On a toy controller this piece joins a gimbal's lever to the thumb pad and keeps the well round the stick closed at every angle. All heights are from the gimbal's pivot. The lever is 4 mm in diameter, with flats 3 mm apart from 6.5 mm up to its end at 11 mm. The well is 17 mm square with 7 mm corner radii. Its top edge is at 10.5 mm and its lower edge is at least 12.1 mm from the pivot, at up to 48 degrees from upright. The gimbal reaches 10.4 mm from the pivot, down to 2 mm below it. The pad's 4.2 mm spigot enters from 20.7 mm down to 16.7 mm. The stick tilts 25 degrees and must stop on the well's edge, not in the gimbal, under 30 N applied at 22 mm. The need is 400,000 a year.

A ball centred on the pivot keeps the same gap however the stick tilts. Its 11.7 mm radius runs 0.4 mm under the well's edge, and a 1 mm wall clears the gimbal by 0.3 mm. The shell spreads to 77 degrees from upright, more than the 48 + 25 = 73 degrees needed to keep the well covered.

The stem is square like the well. The edge meets it at 8.5 cos 25° − 10.5 sin 25° = 3.3 mm from its axis, so it is 6.6 mm wide. At the stop, 13.1 mm from the pivot, the thumb bends it with 30 × 8.9 = 267 N·mm, about 8 MPa in the hollow section.

Two lands in the bore grip the lever's flats with 0.04 mm interference. The bore widens both ways from a waist, so pins from both halves of an injection mould can draw out. ABS takes the press fit and cements to the pad.

The part in CadQuery (millimetres):

```python
"""Stick dome. Covers the well as the stick swings, and is captive under it."""

import math
import cadquery as cq

DRAFT = 1
RIB_DRAFT = 0.6
ROOT_ROUND = 0.4
SIDES = (1, -1)
LEVER_FLATS = 3
LEVER_SEAT = 6.5
LEVER_TOP = 11
DOME_R, DOME_WALL, DOME_SPREAD = 11.7, 1, 77
STEM_D, STEM_ROUND, STEM_TOP, STEM_BORE = 6.6, 1.8, 20.7, 4.04  # squared like the well, whose edge stops it at the same swing all round and takes the thumb's force
GRIP = 0.04  # interference of the press fits


def tan(degrees):
    return math.tan(math.radians(degrees))


def dome_point(radius, angle):
    """A point (radius, height) of a sphere, at an angle in radians from its top."""
    return radius * math.sin(angle), radius * math.cos(angle)


def squared(draft):
    """The stem's section, drawn in by its draft."""
    side = STEM_D - 2 * draft
    return cq.Sketch().rect(side, side).vertices().fillet(STEM_ROUND - draft).reset()


STEM_WAIST = LEVER_TOP - 0.3


def stem_bore(z, play=0):
    """A point of the stem's bore, which widens both ways from its waist."""
    return STEM_BORE / 2 + abs(z - STEM_WAIST) * tan(RIB_DRAFT) - play, z


root = DOME_R - DOME_WALL
spread = math.radians(DOME_SPREAD)
inner_spread = math.acos(DOME_R * math.cos(spread) / root)
dome = (
    cq.Workplane("XZ")
    .moveTo(*dome_point(root, inner_spread))
    .lineTo(*dome_point(DOME_R, spread))
    .threePointArc(dome_point(DOME_R, spread / 2), (0, DOME_R))
    .lineTo(0, root)
    .threePointArc(dome_point(root, inner_spread / 2), dome_point(root, inner_spread))
    .close()
    .revolve(360, (0, 0), (0, 1))
)

socket = (
    cq.Workplane("XZ")
    .polyline([(0, LEVER_SEAT), (STEM_D / 2 - 0.1, LEVER_SEAT), (STEM_D / 2, root), (0, root)])
    .close()
    .revolve(360, (0, 0), (0, 1))
)
stem = (
    cq.Workplane("XY", origin=(0, 0, root))
    .placeSketch(
        squared(0),
        squared((STEM_TOP - root) * tan(DRAFT)).moved(cq.Location((0, 0, STEM_TOP - root))),
    )
    .loft()
)
dome = dome.union(socket).union(stem)


def at_root(edge):
    """Whether an edge is where the stem meets the dome, outside or inside."""
    middle, start = edge.positionAt(0.5), edge.positionAt(0)
    return middle.z > DOME_R - 2 * DOME_WALL and any(
        abs(middle.Length - r) + abs(start.Length - r) < 0.01 for r in (DOME_R, root)
    )


dome = dome.edges().filter(at_root).fillet(ROOT_ROUND)

r, flat = STEM_BORE / 2, (LEVER_FLATS - GRIP) / 2
bore = (
    cq.Workplane("XZ")
    .polyline([
        (0, LEVER_SEAT),
        stem_bore(LEVER_SEAT),
        stem_bore(STEM_WAIST),
        stem_bore(STEM_TOP - 0.3),
        stem_bore(STEM_TOP, -0.2),
        (0, STEM_TOP),
    ])
    .close()
    .revolve(360, (0, 0), (0, 1))
)
dome = dome.cut(bore)

# Two lands in the bore grip the lever's flats and stop on their shoulders.
land = [(flat + 0.2, LEVER_SEAT), (r + 0.3, LEVER_SEAT), (r + 0.3, STEM_WAIST), (flat, STEM_WAIST), (flat, LEVER_SEAT + 0.4)]
for s in SIDES:
    dome = dome.union(
        cq.Workplane("YZ").polyline([(s * y, z) for y, z in land]).close().extrude(1.6, both=True)
    )

result = dome
```
